- Closes the front of a spacecraft's lithium battery and lets gas out if a cell vents.
- Datum: parting plane with the rear half, on the centre line, at the underside of the feet; y up.
- Rear half: 292 × 342 mm, with M5 tie screws at x = ±139, y = 44, 146, 248 and 326. They reach 10 mm past the parting.
- Cells: nine upright strings of nine, 30 mm apart, one on the centre line. Cells are 33.4 mm across and 34 apart, with neighbouring strings shifted by 17: the lowest cell is centred at y = 26.5 in the strings at x = 0, ±60 and ±120, and at y = 43.5 in the others. They and their pads reach 65 mm forward. Each pad is 16 mm wide, centred on its string.
- Deck screws: M5 at x = ±152.5, 50 mm forward.
- Room: a sloping hood panel leaves 73 mm at the top.
- 7.5 g at launch; one a year.

The hood sets the depth: 65 mm of cells and 73 mm of room leave 8. I make the cover 70 deep, with a 5 mm face and 3 mm of air to the hood.

It is milled from 6061 plate, cell room first. The scalloped room leaves metal between and above the outer cells for the eight M5 threads, 12 mm deep, so no outside flange is needed. Feet 11 mm high take the deck screws.

On the face a field of 252 × 240 mm is sunk by 1.5 mm, which saves about 0.24 kg. Twelve 3.2 mm vents go through the 3.5 mm that remain. Eight open between the pads, 64 mm² in all. The other four lie wholly or partly behind pads and cannot be counted on, so the venting has to be tested with eight.

The model, in build123d:

```python
"""Battery cover."""

from collections import namedtuple
from build123d import *

TAP_DEPTH = 12
BATTERY = (292, 342)
BATTERY_SHALLOW = 70
CELL_D, CELL_L, CELL_STEP, STRING_STEP, SERIES, PARALLEL = 33.4, 126, 34, 30, 9, 9  # sleeved DD cells 124 long, with their tabs, in nested columns
CELL_PAD = (290, 16, 3)
CELL_PAD_SQUEEZE = 1
POTTING_T = 0.8
CELL_CUSP = 5
BATTERY_TIES = [(x, y) for x in (-139, 139) for y in (44, 146, 248, 326)]
BATTERY_FIELD, BATTERY_FIELD_Y = (252, 240), 140
LUG_H = 11
LUG_SET_BACK = 50
Metric = namedtuple("Metric", "pitch clear cap key button dome flats nut")
M = {
    3: Metric(0.5, 3.4, 5.5, 2.5, 5.7, 1.65, 5.5, 2.4),
    4: Metric(0.7, 4.5, 7, 3, 7.6, 2.2, 7, 3.2),
    5: Metric(0.8, 5.5, 8.5, 4, 9.5, 2.75, 8, 4.7),
    6: Metric(1, 6.6, 10, 5, 10.5, 3.3, 10, 5.2),
    8: Metric(1.25, 9, 13, 6, 14, 4.4, 13, 6.8),
    10: Metric(1.5, 11, 16, 8, 17.5, 5.5, 16, 8.4),
    16: Metric(2, 17.5, 24, 14, 28, 8.8, 24, 14.8),
}
UNDER = (Align.CENTER, Align.CENTER, Align.MAX)
FLIP = Rot(180, 0, 0)
SIDES = (-1, 1)


def drill(places, d, depth):
    """Holes that go in along each place's -z."""
    with Locations(*places):
        Cylinder(d / 2, depth, align=UNDER, mode=Mode.SUBTRACT)


def tap(places, d, depth):
    """Blind threads, with the core drilled two pitches deeper."""
    drill(places, d, depth)
    drill(places, round(d - M[d].pitch, 1), depth + 2 * M[d].pitch)


BATTERY_LUG_X = BATTERY[0] / 2 + 6.5
STRINGS = [Pos((k - PARALLEL // 2) * STRING_STEP, BATTERY[1] / 2 + SIDES[k % 2] * CELL_STEP / 4) * Rot(0, 0, 90) for k in range(PARALLEL)]
STRING_END = (SERIES - 1) * CELL_STEP / 2  # its last cell, behind which the leads leave
CELL_ROOM = CELL_L / 2 + CELL_PAD[2] - CELL_PAD_SQUEEZE


def lugged_outline(width, height, lug):
    """A box's side with a foot on each hand."""
    x = width / 2
    with BuildSketch() as side:
        Polygon((-x - lug, 0), (x + lug, 0), (x + lug, LUG_H), (x, LUG_H), (x, height), (-x, height), (-x, LUG_H), (-x - lug, LUG_H), align=None)
        fillet(side.vertices().group_by(Axis.Y)[-1], 4)
    return side.sketch


def cell_room_outline():
    """The scalloped room of the nested strings."""
    cans = [string * Pos(k * CELL_STEP - STRING_END, 0) for string in STRINGS for k in range(SERIES)]
    ends = [tuple(can.position)[:2] for can in cans[::SERIES] + cans[::-SERIES]]
    with BuildSketch() as room:
        Polygon(*ends, align=None)
        with Locations(*cans):
            Circle(CELL_D / 2 + POTTING_T)
        fillet([v for v in room.vertices() if sum(abs((Vector(v) - can.position).length - CELL_D / 2 - POTTING_T) < 0.01 for can in cans) == 2], CELL_CUSP)
    return room.sketch


def battery_half(way, depth):
    """Way is 1 for the cover and -1 for the base."""
    extrude(lugged_outline(*BATTERY, 13), depth, dir=(0, 0, way))
    extrude(cell_room_outline(), CELL_ROOM, dir=(0, 0, way), mode=Mode.SUBTRACT)
    drill([Pos(s * BATTERY_LUG_X, LUG_H, way * LUG_SET_BACK) * Rot(-90, 0, 0) for s in SIDES], M[5].clear, LUG_H)


with BuildPart() as cover:
    battery_half(1, BATTERY_SHALLOW)
    tap([Pos(x, y) * FLIP for x, y in BATTERY_TIES], 5, TAP_DEPTH)
    with BuildSketch(Plane.XY.offset(BATTERY_SHALLOW)):  # the sunk field on its outer face
        with Locations((0, BATTERY_FIELD_Y)):
            RectangleRounded(*BATTERY_FIELD, 11)
    extrude(amount=-1.5, mode=Mode.SUBTRACT)
    drill([Pos(27 * (i - 1.5), BATTERY_FIELD_Y + 22 * j, BATTERY_SHALLOW - 1.5) for i in range(6) for j in (-0.5, 0.5)], 3.2, 3.5)  # vents

result = cover.part
```
